Our window robot feels for the end of a frameless pane with a sprung feeler at each corner. Please design the feeler.

Heights are from the glass, all on one vertical axis. A sleeve of 10.3 mm bore guides it from 4.5 to 6 mm; above that it has 12.4 mm of room, up to a floor at 11.5 mm. A 3.3 mm hole guides it again from 18.5 to 20 mm. A spring, 5.5 mm outside and 4.8 mm inside, pushes down from 18.5 mm with about 0.75 N.

Over an edge the tip must drop 3 mm below the glass and stop there. Driven back, it must climb onto the pane by itself. A slotted optical switch with a 4.4 mm gap stands from 20 mm upward: blocked on the glass, clear when dropped. It slides on wet glass all its life. 200,000 a year.

Sliding on wet glass without scratching or sticking points to acetal, and 200,000 a year to a mould.

The tip is a cone of about 45° with a rounded point. Dropped 3 mm, the cone still reaches 1.3 mm above the glass, so a returning edge meets a slope and lifts the feeler; a straight side would jam there.

The body is 10 mm in diameter, with 0.3 mm of play in the sleeve. A 12 mm collar lands on the sleeve's top and sets the drop. Upward it leaves 4 mm of travel, 1 mm more than the glass uses.

The body is hollow, so the spring sits low in it, round a central stem. The stem tapers from 3.4 to 2.8 mm, passes the upper hole, and works the switch directly: it stands 0.8 mm into the fork when dropped and 3.8 mm on the glass. A flat on the collar keeps the gate's scar away from the housing.

The part in FreeCAD (millimetres):

```python
"""Probe. Rides on the glass."""

import FreeCAD as App
import Part
from FreeCAD import Vector

PROBE_OUT = 3
PROBE_D = 10
PROBE_CONE = 1.3
PROBE_SEAT = 1.4
COLLAR_Z = 6
COLLAR = 1.5
TURRET_Z = 20


def spin(points):
    """Revolves a profile of (radius, z) points about Z."""
    corners = [Vector(x, 0, z) for x, z in points]
    profile = Part.Face(Part.makePolygon(corners + corners[:1]))
    return profile.revolve(Vector(0, 0, 0), Vector(0, 0, 1), 360)


def level(part, z):
    return [e for e in part.Edges if abs(e.BoundBox.ZMin - z) < 0.01 and abs(e.BoundBox.ZMax - z) < 0.01]


r, rim, top = PROBE_D / 2, COLLAR_Z + COLLAR, TURRET_Z + 0.8
probe = spin([(0, -PROBE_OUT), (0.6, -PROBE_OUT), (r - 0.05, PROBE_CONE), (r + 0.02, COLLAR_Z), (r + 1, COLLAR_Z), (r + 1, rim), (r - 1.4, rim),
              (r - 1.5, PROBE_SEAT), (1.7, PROBE_SEAT), (1.42, top - 0.4), (1.1, top), (0, top)])
probe = probe.makeFillet(1.2, level(probe, -PROBE_OUT))
probe = probe.cut(Part.makeBox(r - 0.35, 2 * r, COLLAR, Vector(r + 0.35, -r, COLLAR_Z)))  # a flat keeps the gate's scar off the sleeve

result = probe
Part.show(result)
```
